Please design the eye that joins a cylinder's rod to a claw's lever.

Datum: the axis of the lever's pin. The pin sits in a fork 37 mm wide whose floor stays at least 35 mm from the axis. A hardened bush, 38 mm outside and 36 mm long, goes between pin and eye; it has a grease groove round its middle. The rod is 40 mm thick. Its end has an M24 × 1.5 thread 27 mm long, and its shoulder, 38 mm in diameter, lies 54 mm from the axis. The rod pushes with up to 96 kN and pulls with 54 kN. The eye swings through more than 100° in the fork, in mud. A grease gun reaches it only from the outer flank, square to the rod. We need 800 a year.

Push is the larger load, so it should not go through the thread. The rod's shoulder seats on the eye's end face, and 96 kN over about 660 mm² is some 145 MPa. The M24 thread only carries the 54 kN pull.

The eye is 36 mm thick, 0.5 mm a side in the fork, with a radius of 27 mm, which clears the fork's floor. Round the 38 mm seat that leaves an 8 mm wall. The grease nipple's M6 hole goes through one of these walls, and with it the section is 528 mm²: about 103 MPa in pull. C45 takes that.

The tapping hole is 32 mm deep with a flat bottom and ends 3 mm short of the bush seat. The neck is 38 mm wide and blends into the eye with 12 mm radii.

Two flat faces and one outline suit milling from flat bar.

CAD program (CadQuery, mm):

```python
"""Rod eye."""

import cadquery as cq

ROD_EYE_R, ROD_EYE_W, ROD_EYE_L, ROD_EYE_NECK, ROD_BUSH_D = 27, 36, 54, 38, 38
ROD_THREAD = 24
FINE_PITCH = 1.5
EYE_THREAD_L, EYE_DRILL_DEPTH = 29.5, 32
NIPPLE_D, NIPPLE_THREAD_L, NIPPLE_DRILL = 6, 7.5, 5  # M6, DIN 71412


def nipple_seat(plane, depth):
    """The thread of a grease nipple, and the drilling that it feeds."""
    thread = cq.Workplane(plane).circle(NIPPLE_D / 2).extrude(NIPPLE_THREAD_L)
    drilling = cq.Workplane(plane).circle(NIPPLE_DRILL / 2).extrude(depth)
    return thread.union(drilling)


eye = (
    cq.Workplane("XY")
    .circle(ROD_EYE_R)
    .extrude(ROD_EYE_W / 2, both=True)
    .union(cq.Workplane("XY").box(ROD_EYE_L, ROD_EYE_NECK, ROD_EYE_W, centered=(False, True, True)))
    .edges("|Z")
    .filter(lambda e: 0 < e.Center().x < ROD_EYE_R)
    .fillet(12)
)
eye = eye.faces(">Z").workplane(origin=(0, 0, 0)).cskHole(ROD_BUSH_D, ROD_BUSH_D + 1, 90)
eye = eye.faces(">X").workplane(origin=(0, 0, 0)).hole(ROD_THREAD, EYE_THREAD_L)
eye = eye.faces(">X").workplane(origin=(0, 0, 0)).hole(ROD_THREAD - FINE_PITCH, EYE_DRILL_DEPTH)

# to the outer flank, square to the rod, where the grease gun reaches
eye = eye.cut(nipple_seat(cq.Plane.named("XZ", origin=(0, ROD_EYE_R, 0)), ROD_EYE_R / 2))

result = eye
```
